One of these lies on each end of a motor's stator core and keeps the wire off the iron, at up to 100 °C. From the core's end face and axis, the core has 18 teeth 3.4 mm wide with shoes from radius 22 to 23, slot roots at 31.3, slot mouths 2.4 mm wide, and two notches 1.6 mm wide down to radius 32.3 behind opposite teeth; the end turns stand 2.2 mm high on the insulator, and within that height a ring of links 0.9 mm high crosses their outer ends between radii 30.8 and 32.6. Paper 0.2 mm thick lines the slots and runs on through both insulators. A 43.2 mm rotor turns inside, and the housing round it has a 65.6 mm bore with two scallops, 5.6 mm across at radius 30.6 and 2.1 mm deep, which must fix the core's angle; the yearly need is 3,000.

Thin walls, many small posts and 3,000 pieces a year point to injection moulding, in flame-retardant PA6. Two edge gates, on the flat tips of the opposite ears, fill the ring evenly.

A 0.7 mm plate follows the teeth, with the slots left open. On the shoes a flange rises the full 2.2 mm, so no wire can slip inward to the rotor, and its 44.6 mm bore stays 0.7 mm clear of the magnets. Behind each tooth a post 3 mm wide and 0.9 mm thick holds the turns from outside. The posts rise only 1.2 mm, because the ring of links passes over them.

Two ears, 5.4 mm across and 1.9 mm high, drop into the housing's scallops. Under each ear a peg 1.5 mm wide and 2 mm long enters the core's notch, so ear and peg together set the angle. The 65.2 mm rim clears the bore by 0.2 mm all round.

The model, in CadQuery:

```python
"""Stator insulator. It lies on the stack at z = 0, and keeps the end turns between its flanges and posts"""

from math import cos, radians, sin
import cadquery as cq

BREAK = 0.2
STATOR_BORE = 44
SLOTS = 18
TOOTH_W, TOOTH_SHOE, TOOTH_ROOT, SLOT_MOUTH, SLOT_R = 3.4, 23, 31.3, 2.4, 0.3
STACK_NOTCH_W, STACK_NOTCH_AT = 1.6, 32.3  # two, behind teeth: they line the sheets up and take the insulators' pegs
INSULATOR_D = 65.2
INSULATOR_BORE = 44.6
INSULATOR_T = 0.7
POST_W, POST_T, POST_H, PEG_T, PEG_L, MOULDED_PLAY = 3, 0.9, 1.2, 0.8, 2, 0.1
EAR_AT = 30.6
EAR_D = 5.4
EAR_TURN = 90
END_TURN_H = 2.2


def spaced(count, first=0):
    """Angles evenly spaced round the axis."""
    return [first + k * 360 / count for k in range(count)]


def slot_outline():
    """Corners of the stator slot that lies on +x."""
    half = radians(180 / SLOTS)
    side = TOOTH_W / 2
    flank = [
        (r * cos(half) + side * sin(half), r * sin(half) - side * cos(half))
        for r in (TOOTH_SHOE, TOOTH_ROOT)
    ]
    mouth = (TOOTH_SHOE - SLOT_MOUTH / 2 * sin(half)) / cos(half)
    upper = [(STATOR_BORE / 2 - 1, SLOT_MOUTH / 2), (mouth, SLOT_MOUTH / 2), *flank]
    return [(x, -y) for x, y in upper] + [(TOOTH_ROOT / cos(half), 0)] + upper[::-1]


def slots(height):
    """All stator slots, as solids that stand on z = 0."""
    slot = (
        cq.Workplane("XY")
        .polyline(slot_outline())
        .close()
        .extrude(height)
        .edges("|Z")
        .filter(lambda e: abs(e.Center().y) > SLOT_MOUTH / 2 + 0.01)
        .fillet(SLOT_R)
        .val()
    )
    return cq.Workplane("XY").polarArray(0, 0, 360, SLOTS).eachpoint(lambda loc: slot.moved(loc))


EAR_ANGLES = spaced(2, EAR_TURN)

peg_at = STACK_NOTCH_AT + MOULDED_PLAY / 2
outward = (False, True, False)
peg = (
    cq.Workplane("XY", origin=(peg_at, 0, -PEG_L))
    .box(PEG_T, STACK_NOTCH_W - MOULDED_PLAY, PEG_L, centered=outward)
    .edges("|Z")
    .fillet(SLOT_R)
    .faces("<Z")
    .edges()
    .chamfer(BREAK)
)
# it clocks the stack in the housing, by a peg in the stack's notch; its flat tip takes a gate
ear = (
    cq.Workplane("XY", origin=(EAR_AT, 0, 0))
    .circle(EAR_D / 2)
    .extrude(INSULATOR_T + POST_H)
    .intersect(
        cq.Workplane("XY", origin=(TOOTH_ROOT, 0, 0))
        .box(peg_at + PEG_T - TOOTH_ROOT, EAR_D, INSULATOR_T + POST_H, centered=outward)
    )
    .union(peg)
)

# flanges on the shoes
flanges = (
    cq.Workplane("XY")
    .polygon(SLOTS, 2 * TOOTH_SHOE / cos(radians(180 / SLOTS)))
    .extrude(INSULATOR_T + END_TURN_H)
)
# posts behind the teeth
posts = (
    cq.Workplane("XY")
    .polarArray(TOOTH_ROOT + POST_T / 2, 180 / SLOTS, 360, SLOTS)
    .rect(POST_T, POST_W)
    .extrude(INSULATOR_T + POST_H)
)
insulator = (
    cq.Workplane("XY")
    .circle(INSULATOR_D / 2)
    .extrude(INSULATOR_T)
    .union(flanges)
    .union(posts)
    .edges("%LINE")
    .filter(lambda e: abs(e.Center().z - INSULATOR_T) < 0.01)
    .fillet(BREAK)
)
for angle in EAR_ANGLES:
    insulator = insulator.union(ear.rotate((0, 0, 0), (0, 0, 1), angle))

bore = cq.Workplane("XY").circle(INSULATOR_BORE / 2).extrude(INSULATOR_T + END_TURN_H)
result = insulator.cut(bore).cut(slots(INSULATOR_T + END_TURN_H))
```
